A spinning rotor runs on a fixed 9 mm shaft between two aluminium supports. One washer at each end keeps it in its place along the shaft. Six are needed a year.

Measured from the mouth of the support's socket:
- Socket: 12 mm in diameter, 1.5 mm deep, in line with the shaft.
- Rotor: its end face stands 1.7 mm away when centred, and is a flat ring from 13.6 to 18 mm in diameter. It turns at 16,650 rpm.
- The rotor needs 0.4 mm of end float in all.
- End load: about 3 N when the machine lies on its side, and short knocks.
- The shaft is drawn for service. The washer must then stay put and in line, so that the shaft slides back in.
- Grease only, and some dust.

The rotor's aluminium end must not rub on an aluminium support, so phosphor bronze stands between them. It is turned from bar in one chucking, with the running face outward, and the parting tool cuts the spigot.

The head is 1.5 mm thick, which leaves 0.2 mm at each end, the 0.4 mm asked for. At 16 mm across with a 0.3 mm chamfer, it meets the rotor on a ring from 13.6 to 15.4 mm, about 41 mm². That makes 3 N only 0.07 MPa, which matters with the face sliding at 12 to 13 m/s.

The 11.95 mm spigot centres the washer in its socket while the shaft is out. With 0.05 mm of play it does not grip: the washer could turn with the rotor, and drop out once the rotor is lifted away. So it is fixed with retaining compound, on the spigot only. It is 1.3 mm long, so the head seats before the spigot bottoms. The 9.1 mm bore clears the shaft, and its chamfer guides a shaft that comes from the rotor's side.

The model, in build123d:

```python
"""Thrust washer. The rotor runs against its face; its spigot points to -Z."""

from build123d import *

UP = (Align.CENTER, Align.CENTER, Align.MIN)
DOWN = (Align.CENTER, Align.CENTER, Align.MAX)
LEAD_IN = 0.3
WEAPON_BEARING = (9, 13, 12)
SHAFT_D = WEAPON_BEARING[0]
WASHER_D = 16
WASHER_T = 1.5
SLEEVE_BORE = SHAFT_D + 0.1
SPIGOT_D = 11.95
SPIGOT_L = 1.3

with BuildPart() as washer:
    Cylinder(WASHER_D / 2, WASHER_T, align=UP)
    chamfer(washer.edges().sort_by(Axis.Z)[-1], LEAD_IN)
    Cylinder(SPIGOT_D / 2, SPIGOT_L, align=DOWN)
    with Locations((0, 0, WASHER_T)):
        CounterSinkHole(SLEEVE_BORE / 2, SLEEVE_BORE / 2 + LEAD_IN, counter_sink_angle=90)

result = washer.part
```
